Between the two doors of a refrigerated cabinet stands a post that both door seals close against. Its front meets a 30 °C kitchen and its back a 5 °C chamber, and the front must not sweat. Foam strips can be pushed into any hollow it has.

Take x from the cabinet's middle, y from its front face and z from the floor. The post stands between plastic frame members at z = 342 and 796.8 and is cemented to them. Three steel sealing strips, 20 mm wide, are taped to its front at x = -40, 0 and 40; the tape's back is at y = 1.3. Behind it, at y = 40.8, sit the heads of two M5 rivet nuts with 7 mm shanks, at z = 445 and 585. They hold a bracket that carries up to 200 N from the shelves when these are drawn out, 35 mm behind the post. Shelves slide past at x = ±70. The need is 2,000 a year.

Metal would carry the cold straight to the front, so the post is PVC. Its section is constant, which suits extrusion: cut to 454.8 mm, a year's need is about 900 m.

The three sealing strips reach from x = -50 to 50, so the profile is 100 mm wide and supports their full width. That leaves 20 mm to the shelves on each side. It is 39.5 mm deep, from the tape to the rivet nuts' heads.

The walls are 2.5 mm. Two inner webs tie front to back and make three equal cells, 30 x 34.5 mm, open at both ends for the foam strips. A single hollow would leave the front wall unsupported over 95 mm.

Two 7 mm holes are drilled through the rear wall only, so the front stays closed. The bracket's load pulls on the upper nut with 200 x 35/140 = 50 N, which is little for a rivet nut in this wall.

The model, in CadQuery:

```python
"""Mullion. x and z are the cabinet's; y = 0 is the middle of the post's depth, 21.05 mm behind the cabinet's front face."""

import cadquery as cq

DECK_T = 1.2
INSERT_HOLE = 7
TOP = 840
BODY_TOP = TOP - DECK_T
FLOOR = 340
BREAK_T, BREAK_DEEP = 2, 40  # thermal break round the opening
CEILING = BODY_TOP - BREAK_DEEP
OPENING_TOP = CEILING - BREAK_T
TAPE_T = 0.5
BEAM_W, BEAM_DEEP, BEAM_WALL, BEAM_CELLS = 100, BREAK_DEEP - TAPE_T, 2.5, 3  # the post's section
CELL_PITCH = (BEAM_W - BEAM_WALL) / BEAM_CELLS
MULLION_Z = (FLOOR + BREAK_T, OPENING_TOP)
SLOT_MID = 515
UPRIGHT_SCREW_Z = (SLOT_MID - 70, SLOT_MID + 70)


def beam(length):
    """Hollow PVC profile"""
    return (
        cq.Workplane("XY")
        .rect(BEAM_W, BEAM_DEEP)
        .rarray(CELL_PITCH, 1, BEAM_CELLS, 1)
        .rect(CELL_PITCH - BEAM_WALL, BEAM_DEEP - 2 * BEAM_WALL)
        .extrude(length)
    )


screw_holes = (
    cq.Workplane("XZ", origin=(0, BEAM_DEEP / 2, 0))
    .pushPoints([(0, z) for z in UPRIGHT_SCREW_Z])
    .circle(INSERT_HOLE / 2)
    .extrude(2 * BEAM_WALL)
)

mullion = beam(MULLION_Z[1] - MULLION_Z[0]).translate((0, 0, MULLION_Z[0])).cut(screw_holes)

result = mullion
```
